A stretchable sensing patch lies over each joint of a display hand's fingers. At both its ends it needs a soft contact that also anchors it to the finger's cover. Datum: the cover's outer face y 0, y inward; the contact's centre, 2.5 from the cover's edge at the joint.

- Cover: a hole 4 × 1.8, long side across the finger, through a lip 0.7 thick; behind the lip it widens to 5 × 2.8.
- A gold pad on a circuit board lies at y 1.3.
- Patch: silicone rubber, 5.5 wide and 0.5 thick, on the cover from y 0 to −0.5. Over the joint, from about 3.2 past the contact's centre, it is 1 thick and reaches y −1. It is cured onto the contact and passes current to it.
- The cover's flat back is 7.6 wide.
- Load: the stretched patch pulls along the finger with about 2 N.
- It is pressed in and pulled out from outside by hand.
- 560,000 a year.

Since the patch is silicone and is cured on, the contact is silicone too, filled with silver so that it conducts. It is pressed in a mould that parts through its stud.

On top of the patch lies a T, 0.5 mm thick. Its bar of 7 × 3 mm spans the patch's whole width and still fits the flat back. A stem 1.6 mm wide reaches 2.2 mm past the bar, toward the joint, and leads the current into the patch's thicker middle.

The stud's neck fills the hole and goes through patch and lip. Its 6.5 mm² carry the 2 N at about 0.3 MPa. Behind the lip the head is 0.3 mm larger all round, which rubber can squeeze through both ways, and it tapers so that it finds the hole. It ends at y 1.5, so the board presses it back by 0.2 mm; that squeeze makes the contact without solder.

The model, in OpenSCAD:

```openscad
// Electrode. A T of conducting rubber on its stud; the stem reaches toward the joint, along +z.

$fn = 96;

SKIN = 1.3;  // wall of the cover
FILM_T = 0.5;
PAD_W = 7;
PAD_L = 3;
PAD_R = 0.4;
STEM_W = 1.6;
STEM_L = 2.2;
STUD_W = 1.8;
STUD_L = 4;
STUD_LIP = 0.7;
STUD_BARB = 0.3;
STUD_SQUEEZE = 0.2;
STUD_TAPER = 27;
eps = 0.01;

// A slot in x and z, drawn out from y0 to y1, its end radius going from r0 to r1.
module prism(r0, r1, y0, y1) {
    hull()
        for (side = [-1, 1])
            translate([side * (STUD_L - STUD_W) / 2, y0, 0])
                rotate([-90, 0, 0])
                    cylinder(h = y1 - y0, r1 = r0, r2 = r1);
}

// Its neck takes the patch's pull in the cover's hole. Its head catches under the lip there, and is squeezed onto a gold pad.
module stud() {
    neck_r = STUD_W / 2;
    head_r = neck_r + STUD_BARB;
    head_h = SKIN + STUD_SQUEEZE - STUD_LIP;

    prism(neck_r, neck_r, -FILM_T - eps, STUD_LIP + eps);
    prism(head_r, head_r - head_h * tan(STUD_TAPER), STUD_LIP, STUD_LIP + head_h);
}

module pad() {
    translate([0, -FILM_T, 0])
        rotate([90, 0, 0])
            linear_extrude(FILM_T) {
                offset(r = PAD_R)
                    square([PAD_W - 2 * PAD_R, PAD_L - 2 * PAD_R], center = true);
                translate([-STEM_W / 2, 0])
                    square([STEM_W, PAD_L / 2 + STEM_L]);
            }
}

union() {
    pad();
    stud();
}
```
